- Job: the fixed guide in the base of a leg exerciser. A screw-driven carriage runs inside it.
- Datum: the screw's axis, 25 mm above the floor, and the foot end.
- Carriage: 78 mm long, 634 mm of travel plus 1 mm spare at each end. Its body is 34 wide and reaches 21 above the axis. Its slides measure 47.4 across and 31.7 high and bear near their two ends, 66 mm apart; sprung strips take up 0.5 mm of play. Along the middle, nothing hangs lower than 14 below the axis.
- A 6 mm fin rises from it through the top, 5 to 27 mm footward of its middle.
- Bearing blocks close both ends, each with four M4 screws at ±22.5 across and ±20.5 high.
- Floor: four M5 screws from below on the centreline, at 19, 189, 632 and 664 mm.
- Load: 670 N along the rail, 75 mm above the axis.
- Room: 54.5 wide, 51 high.
- 300 a year.

The same section has to guide, carry and take screws over its whole length, so I extrude it in 6063-T6. Travel, carriage and spare add up to 634 + 78 + 2 = 714 mm.

The outside is 54 by 50 mm. Inside, a way 48 wide and 32.2 high takes the slide pads, and a channel 36 wide and 44 high clears the carriage's body. That leaves solid corners, whose 6 mm ledges take the tilting load: 670 × 75 / 66 = 760 N at each end of the carriage, shared by two sides. The corners also hold the extruded 3.3 mm ports, tapped M4 for 14 mm.

A rib in the floor gives the M5 screws 9 mm of thread, where the 3 mm wall would give under four turns. It ends 16 below the axis, clear of the carriage.

The section is extruded closed. The 9 mm slot is milled afterwards, 1.5 mm clear of the fin on each side. It is open at the foot end and stops at 677 mm, so the roof stays whole at the other.

The part in build123d (millimetres):

```python
"""Rail."""

from build123d import *

SLOT_X = (-842, -154)
RAIL_X, RAIL_W, RAIL_H, RAIL_WALL, RAIL_SLOT = (-829, -115), 54, 50, 3, 9
PORTS, PORT_DEPTH = [(y, z) for y in (-22.5, 22.5) for z in (-20.5, 20.5)], 14
WAY_H, ROOM_W = 32.2, 36
RIB_W, RIB_H, RAIL_SCREWS = 11, 9, (-810, -640, -197, -165)
CUT = Mode.SUBTRACT


def rod(d, start, end, at=((0, 0),), plane=Plane.XY, mode=Mode.ADD):
    """Cylinders square to a plane, from start to end."""
    with Locations(*[plane.location * Pos(*p, (start + end) / 2) for p in at]):
        Cylinder(d / 2, abs(end - start), mode=mode)


def bore(d, start, end, at=((0, 0),), plane=Plane.XY):
    rod(d, start, end, at, plane, CUT)


def rail_section():
    with BuildSketch(mode=Mode.PRIVATE) as section:
        RectangleRounded(RAIL_W, RAIL_H, 4)
        RectangleRounded(RAIL_W - 2 * RAIL_WALL, WAY_H, 0.4, mode=CUT)
        RectangleRounded(ROOM_W, RAIL_H - 2 * RAIL_WALL, 1, mode=CUT)
        with Locations((0, (RIB_H - RAIL_H) / 2)):
            RectangleRounded(RIB_W, RIB_H, 1)
        with Locations(*PORTS):
            Circle(3.3 / 2, mode=CUT)
    return section.sketch


RAIL_L, RAIL_SLOT_L = RAIL_X[1] - RAIL_X[0], SLOT_X[1] + 2 - RAIL_X[0]

with BuildPart() as part:
    extrude(Plane.YZ * rail_section(), RAIL_L)
    with BuildSketch():
        SlotOverall(2 * RAIL_SLOT_L, RAIL_SLOT)
    extrude(amount=RAIL_H, mode=CUT)
    bore(4, 0, PORT_DEPTH, PORTS, Plane.YZ)
    bore(4, RAIL_L - PORT_DEPTH, RAIL_L, PORTS, Plane.YZ)
    bore(5, -RAIL_H / 2, 0, [(x - RAIL_X[0], 0) for x in RAIL_SCREWS])

result = part.part
```
